The electronics of a survey vehicle need a dry cylindrical shell, good for 100 m of sea water, about 1.0 MPa outside. Its supports clamp a diameter of 114 mm, at 103 and 351 mm from the forward end. End flanges close it, and their lips stand 396 mm apart. Each has a spigot 107.2 mm across and 26 long, with two radial O-rings at 13 and 20 mm from the lip, and a groove at 5 mm for M3 set screws that lock it. Inside, heat pads press on the wall and must pass 76 W to the water. The flanges are pulled for service, so the rings must survive repeated fitting. Five a year.

Heat rules out plastic, and boring solid bar would waste most of it. I start from drawn 6061-T6 tube, 114 x 4. A long tube of this size collapses at 2E/(1 - ν²) x (4/110)³ = 7 MPa, so 100 m is a seventh of that.

Drawn bores may stray 0.55 mm a side. Both ends are therefore bored to 107.4 mm over 28 mm, which removes 0.7 a side and always cleans up. The wall there is 3.3 mm, and hoop stress is 57/3.3 = 17 MPa.

Three M3 threads pierce each end, 5 mm in, outside the seals. Their edges could cut an O-ring as it slides past, so the mouth is opened to 108.8 mm for the first 7.5 mm and tapers down by 9.5. The rings pass the holes unsqueezed. Facing sets the length at 396 mm, and the tube is anodised.

The part in build123d (millimetres):

```python
"""Main tube."""

import math
from build123d import *

LEAD_IN = 0.4
TUBE_WALL = 4
SEAT_L = 28
MAIN = dict(od=114, seat=107.4, bore=90, pcd=107, face_ring=94, length=396, y=85, z=308, locks=(75, 195, 315))
LOCK_Z = 5
MOUTH_RELIEF, MOUTH_L, MOUTH_TAPER = 0.7, 7.5, 2  # the O-rings pass the lock screws' holes unsqueezed
ON_FLOOR = (Align.CENTER, Align.CENTER, Align.MIN)
CUT = Mode.SUBTRACT


def bore(d, at, along, depth, mode=CUT):
    with Locations(Plane(at, z_dir=along)):
        Cylinder(d / 2, depth, align=ON_FLOOR, mode=mode)


def outline(points, plane=Plane.XY, radius=0):
    with BuildSketch(plane) as sketch:
        with BuildLine():
            Polyline(*points, close=True)
        make_face()
        if radius:
            fillet(sketch.vertices(), radius)
    return sketch.sketch


def tube_section(housing):
    outer, inner, seat, length = housing["od"] / 2, housing["od"] / 2 - TUBE_WALL, housing["seat"] / 2, housing["length"]
    mouth = seat + MOUTH_RELIEF
    end = [(inner, SEAT_L), (seat, SEAT_L), (seat, MOUTH_L + MOUTH_TAPER), (mouth, MOUTH_L), (mouth, LEAD_IN), (mouth + LEAD_IN, 0), (outer, 0)]
    return [*end, *((r, length - z) for r, z in end[::-1])]


def lock_holes(housing):
    """Place on the tube's skin and inward direction of each locking screw."""
    ways = [Vector(math.cos(math.radians(a)), math.sin(math.radians(a))) for a in housing["locks"]]
    return [(way * (housing["od"] / 2) + Vector(0, 0, z), -way) for z in (housing["length"] - LOCK_Z, LOCK_Z) for way in ways]


housing = MAIN

with BuildPart() as shell:
    revolve(outline(tube_section(housing), Plane.XZ), Axis.Z)
    for at, way in lock_holes(housing):
        bore(3, at, way, TUBE_WALL + 1)

result = shell.part
```
